Two thin motor leads run in an open channel along the top of a toy drone's arm. Close it so that the leads stay in and the arm looks whole.

Datum: fold axis at X 0, arm along +X, heights in mm above ground.
- Arm: flat seam at 17.4, about 4.4 wide, with two round holes of 2.41 at X 6.9 and 9.8, floors at 16.1. The leads' channel, about 1.8 wide at the seam, runs through the middle of both holes and leaves an arc of each on either side. The finished beam is an upright oval, 4.6 wide, its top falling from about 19.1 to 18.7.
- Leads: tops at 16.0.
- Inner end: a barrel 8.6 across with a 45° gusset, 1.1 wide at the seam.
- Outer end: a round pod, 9.4 across, centred at X 16.
- The housing's cap, underside at 19.3, reaches out to X 5.2 with the arm open and 4.95 with it folded.

It carries no load beyond handling and falls, but must not shake loose. The housing goes on after it, and is already off when service staff take it off to change a motor. We need 800,000 a year.

The cover completes the beam's oval above the seam, so its outside is given. It is about 6 mm long and 1.3 to 1.7 mm high, too small for screws or clips, and at 800,000 a year it should go on with one push. I mould it in ABS with two studs underneath.

The studs are 2.5 mm across in 2.41 mm holes, a 0.09 mm press. As the channel splits the holes, the studs spring its walls apart by up to 0.045 mm each and don't stretch a closed ring. They are 1.2 mm long and end at 16.2 mm, just above the leads. A 0.3 mm chamfer leads them in.

Both ends follow their neighbours with 0.15 mm play: a round cut at the pod, and a 45° face over the gusset. The inner end reaches in to X 4.85, so the housing's cap laps it by about 0.4 mm with the arm open and 0.1 mm folded. If the studs slacken, the cap limits how far that end can lift while the arm is open. With the arm folded it can't be relied on: the hinge's play of 0.075 mm to a side and the cover's tilt as it lifts, about 0.06 mm, can use up the 0.1 mm lap.

The part in build123d (millimetres):

```python
"""Arm cover."""

import math
from build123d import *

ARM = 16  # fold hinge to rotor
WAIST_Z = 13.8
CAP_Z = 19.3
CAP_TOP = 20.8
BARREL_D = 8.6
BARREL_BORE = 6.25
BEAM_Z, BEAM_W, BEAM_ROOT_H, BEAM_TIP_H = 15.2, 4.6, 8, 6.8
COVER_Z = 17.4  # seam of the cover over the leads
GUSSET = 1.1  # from the beam's walls up the barrel, under the cap
STUD_X = (6.9, 9.8)
STUD_D = 2.5
STUD_H = 1.2
COVER_PLAY = 0.15  # at each end
POD_D = 9.4
MOTOR_D = 6


def block(x0, x1, y0, y1, z0, z1, taper=0):
    """A block between six faces; with taper, its sides lean in from z0."""
    with BuildPart() as part:
        with BuildSketch(Plane.XY.offset(z0)):
            with Locations(((x0 + x1) / 2, (y0 + y1) / 2)):
                Rectangle(abs(x1 - x0), abs(y1 - y0))
        extrude(amount=z1 - z0, taper=taper)
    return part.part


def pin(d, z0, z1, taper=0, at=(0, 0)):
    """An upright pin of diameter d at z0; with taper, it narrows toward z1."""
    with BuildPart() as part:
        with BuildSketch(Plane.XZ):
            Polygon((0, z0), (d / 2, z0), (d / 2 - abs(z1 - z0) * math.tan(math.radians(taper)), z1), (0, z1), align=None)
        revolve(axis=Axis.Z)
    return part.part.moved(Location(at))


def beam():
    with BuildPart() as bar:
        for x, height in ((BARREL_BORE / 2 - 1, BEAM_ROOT_H), (ARM - MOTOR_D / 2 + 0.5, BEAM_TIP_H)):
            with BuildSketch(Plane.YZ.offset(x)):
                with Locations((0, BEAM_Z)):
                    SlotOverall(height, BEAM_W, rotation=90)
        loft()
    return bar.part


def gusset(play=0):
    return pin(BARREL_D + 2 * (GUSSET + play), COVER_Z, COVER_Z + GUSSET + play, 45)


with BuildPart() as cover:
    add(beam() & block(0, ARM, -BEAM_W, BEAM_W, COVER_Z, CAP_Z))
    for x in STUD_X:
        add(pin(STUD_D, COVER_Z - STUD_H, COVER_Z, 0, (x, 0)))
    chamfer(cover.edges().group_by(Axis.Z)[0], 0.3)
    add(pin(BARREL_D + GUSSET, WAIST_Z, CAP_TOP), mode=Mode.SUBTRACT)
    add(gusset(COVER_PLAY), mode=Mode.SUBTRACT)
    add(pin(POD_D + 2 * COVER_PLAY, WAIST_Z, CAP_TOP, 0, (ARM, 0)), mode=Mode.SUBTRACT)

result = cover.part
```
